Where a titrant tube joins the burette's valve, a soft seat is needed between the hard port and the tube's flared end.

The port is an M6 x 1 thread whose crests leave about 4.9 mm. Below the thread a plain bore, 5 mm across and 1.5 mm high, ends in a flat floor with a 1.5 mm passage in its middle. The tube has a 1.4 mm bore; its flare is 4.6 mm across and 0.5 mm thick, and has to lie wholly below the thread. An O-ring and a finger-tight hollow screw press it down.

The joint holds 2 bar of dilute acid, alkali or salt solution at 10 to 40 °C, and is flushed with water between titrants. There are two such ports on each burette, so 3,000 pieces a year.

PTFE is soft enough to follow both the port's floor and the flare, and no titrant attacks it. A plain ring needs no mould: it is laser cut from 1 mm sheet, whose even thickness gives two parallel sealing faces.

- **Outside, 4.8 mm.** It drops through the thread's 4.9 mm crests and still supports the whole 4.6 mm flare. A ring that filled the 5 mm bore would catch in the thread on its way in.
- **Hole, 1.5 mm.** It matches the port's passage, so there is no wide pocket where old titrant could stay.
- **Thickness, 1 mm.** With the 0.5 mm flare it fills the 1.5 mm plain bore, and neither edge lies in the thread.

The load from the liquid is small: 2 bar over the flare's full face is 0.2 × 16.6 = 3.3 N.

CAD program (FreeCAD, mm):

```python
"""Port washer."""

import FreeCAD as App
import Part
from FreeCAD import Vector

PASSAGE = 1.5
WASHER_T = 1

WASHER_D = 4.8
d = WASHER_D
bore = PASSAGE
length = WASHER_T

result = Part.makeCylinder(d / 2, length).cut(Part.makeCylinder(bore / 2, length))
Part.show(result)
```
